A laser receiver on a concrete screed rides on an aluminium pole, 40 mm outside and 36 mm inside, that slips over a fixed steel mast of 35 mm. The part wanted here belongs to the pole's lower end, which is the datum: it must guide the pole on the mast and let the crew set the height by hand, without tools, and hold it there. Pole and receiver weigh about 2.6 kg together. The mast is shaken by a 50 Hz vibrator nearby and stands in the rain. Only the receiver's lead passes near this spot. Each machine needs two, 100 a year altogether.

The pole is 1 mm wider inside than the mast, so it needs a closer guide at its foot, and its 2 mm wall is too thin for a clamping thread. One turned collar of 6061 solves both.

Its upper half is bored to 40.3 mm, is slipped over the pole for 25 mm and is bonded there. The pole's end rests on the step below, so the glue doesn't carry the weight alone. The lower 25 mm is bored to 35.4 mm and slides closely on the mast.

The outside is 54 mm. That leaves 9.3 mm of wall round the mast for an M8 thread, 12.5 mm below the pole's end. A star knob in this thread presses on the mast and sets the height by hand. Its outer edges have 1 mm chamfers, which are kind to fingers.

The part in CadQuery (millimetres):

```python
"""Mast collar. Bonded to the pole; its knob bears on the mast and sets the receiver's height."""

import cadquery as cq

MAST_D = 35
POLE_D = 40
MAST_COLLAR_D, MAST_COLLAR_H = 55, 25


def half_section(points):
    """A turned piece's profile from (diameter, z)."""
    return cq.Workplane("XZ").polyline([(diameter / 2, z) for diameter, z in points]).close()


d, half, pole, mast = MAST_COLLAR_D - 1, MAST_COLLAR_H, POLE_D + 0.3, MAST_D + 0.4
part = half_section([(mast + 1, -half), (d - 2, -half), (d, 1 - half), (d, half - 1), (d - 2, half),
                     (pole + 1, half), (pole, half - 0.5), (pole, 0), (mast, 0), (mast, 0.5 - half)]).revolve(360, (0, 0, 0), (0, 1, 0))
part = part.cut(cq.Workplane("YZ", origin=(0, 0, -half / 2)).circle(8 / 2).extrude(d))

result = part
```
